- Passes a fingertip's push from a thin panel film to a switch on the circuit board behind it.
- Datum: the outer face of a 3 mm aluminium lid, painted, with the film lying on it.
- Guide: a 10 mm hole through the lid. Its outer 1.7 mm opens into a 15 mm dish, so that the film can flex.
- Switch: top 1.95 mm below the datum, body inside a 7.5 mm circle, travel 0.2 mm. The board's face is 4 mm below the datum.
- The film must lie flat at rest, and the switch must not be held down.
- Push: up to 20 N, often off centre. It must never stick.
- Shut in behind the film, no lubrication.
- Two per rover, 600 a year.

Only 1.3 mm of the lid's hole is left to guide the key, so a narrow plunger would lean over in it. I make its body nearly as wide as the hole: 9.8 mm in 10 mm. Acetal slides dry on aluminium and turns cleanly. The hole must be plugged while the lid is painted: a powder coat of 0.06 to 0.1 mm would take most or all of the 0.1 mm of play on each side, and the key could stick.

The key is 3.1 mm high. Its tip tapers to 5 mm and ends level with the lid, which keeps the film flat and leaves a 5 mm ring of film free to flex.

An 8 mm recess, 1.25 mm deep, drops over the switch. Its floor lies 1.85 mm below the lid's face, so the switch has 0.1 mm of free gap and isn't held down. Total travel is 0.3 mm, after which the key's skirt is still 0.6 mm above the board.

The skirt around the switch also gives the guide its length. Tumbling removes burrs that might catch.

The part in OpenSCAD (millimetres):

```openscad
// Panel key. Origin: the middle of its open end, 3.1 mm below the lid's outer face; z points out to the film.

$fn = 96;

KEY_D = 5;
KEY_FLANGE = [9.8, 2.6];
KEY_H = 3.1;
KEY_RECESS = [8, 1.25];

eps = 0.01;

// The solid of revolution about z whose half section has these corners [diameter, z].
module turned_profile(corners) {
    rotate_extrude()
        polygon([for (c = corners) [c[0] / 2, c[1]]]);
}

KEY_OUTSIDE = [[KEY_FLANGE[0], 0], KEY_FLANGE, [KEY_D + 1, KEY_FLANGE[1]], [KEY_D, KEY_H]];

module key() {
    difference() {
        turned_profile(concat([[0, 0]], KEY_OUTSIDE, [[0, KEY_H]]));
        // room for the switch
        translate([0, 0, -eps])
            cylinder(d = KEY_RECESS[0], h = KEY_RECESS[1] + eps);
    }
}

key();
```
